Each end of our gas flowmeter needs a flange that bolts to an EN 1092-1 DN40 PN40 flange, form B1. Take the gasket face as datum.

The meter's own pipe is 316L, 48.3 x 2.6 mm. Its square end lies 3 mm behind the gasket face, and the pipe runs straight back from there. The 43.1 mm bore must stay open right to the gasket.

Inside is dry air, nitrogen, argon or carbon dioxide at -40 to 100 °C and up to 40 bar, falling to about 38 bar at 100 °C, with traces of compressor oil. At worst the gas reaches the pipe's whole end, 48.3 mm across, and pulls pipe and flange apart with 4 N/mm² x 1,832 mm² = 7.3 kN. Outside, the meter stands in the weather and is hosed down.

There are two to a meter, so 6,000 a year.

The standard fixes most of this part: 150 mm across, 18 mm thick, a raised face of 88 x 3 mm and four 18 mm holes on 110 mm. What remains is the joint to the pipe.

I chose 316L because it welds to the pipe as like to like and stands gas and weather without a coating. At 6,000 a year forging dies pay, as a forged blank avoids cutting 150 mm discs from solid bar. Faces and bore are then turned and the holes drilled.

The pipe slides into a 49 mm bore, with 0.35 mm of play all round, until it meets a lip 3 mm behind the gasket face. The lip is 43.1 mm across, opens to the front with a 2.5 mm chamfer, and is fused into the inner weld. A second lip stands 3 mm proud of the back and melts into the outer fillet. With a throat of about 2 mm, that fillet alone carries 7.3 kN / (152 x 2 mm²) = 24 MPa.

The model, in CadQuery:

```python
"""Flange. A plate flange. The lips at its mouth and back are fused into the inner and the outer weld."""

import cadquery as cq

EDGE = 0.5
FLANGE_D, FLANGE_T, FACE_D, FACE_H, BOLT_CIRCLE, BOLT_D, BOLTS = 150, 18, 88, 3, 110, 18, 4
PIPE_D = 48.3
PIPE_WALL = 2.6
BORE, BEAD, MOUTH_CHAMFER = PIPE_D - 2 * PIPE_WALL, 3, 2.5
FLANGE_BORE, PIPE_SETBACK = 49, 3  # the pipe runs through the flange and is welded on both sides

r, s = FLANGE_D / 2, FLANGE_BORE / 2
flange = (
    cq.Workplane("XZ")
    .polyline([(0, 0), (FACE_D / 2 - 1, 0), (FACE_D / 2, 1), (FACE_D / 2, FACE_H), (r, FACE_H), (r, FLANGE_T),
               (s + BEAD, FLANGE_T), (s + EDGE, FLANGE_T + BEAD), (0, FLANGE_T + BEAD)])
    .close()
    .revolve(360, (0, 0, 0), (0, 1, 0))
)
flange = flange.edges("%CIRCLE").edges(cq.selectors.RadiusNthSelector(-1)).chamfer(EDGE)
flange = (
    flange.faces("<Z").workplane(origin=(0, 0, 0))
    .cskHole(BORE, BORE + 2 * MOUTH_CHAMFER, 90)
)
flange = flange.cut(cq.Workplane("XY", origin=(0, 0, PIPE_SETBACK)).circle(s).extrude(FLANGE_T))
flange = (
    flange.faces(">Z").workplane(origin=(0, 0, 0))
    .polarArray(BOLT_CIRCLE / 2, 45, 360, BOLTS)
    .hole(BOLT_D)
)

result = flange
```
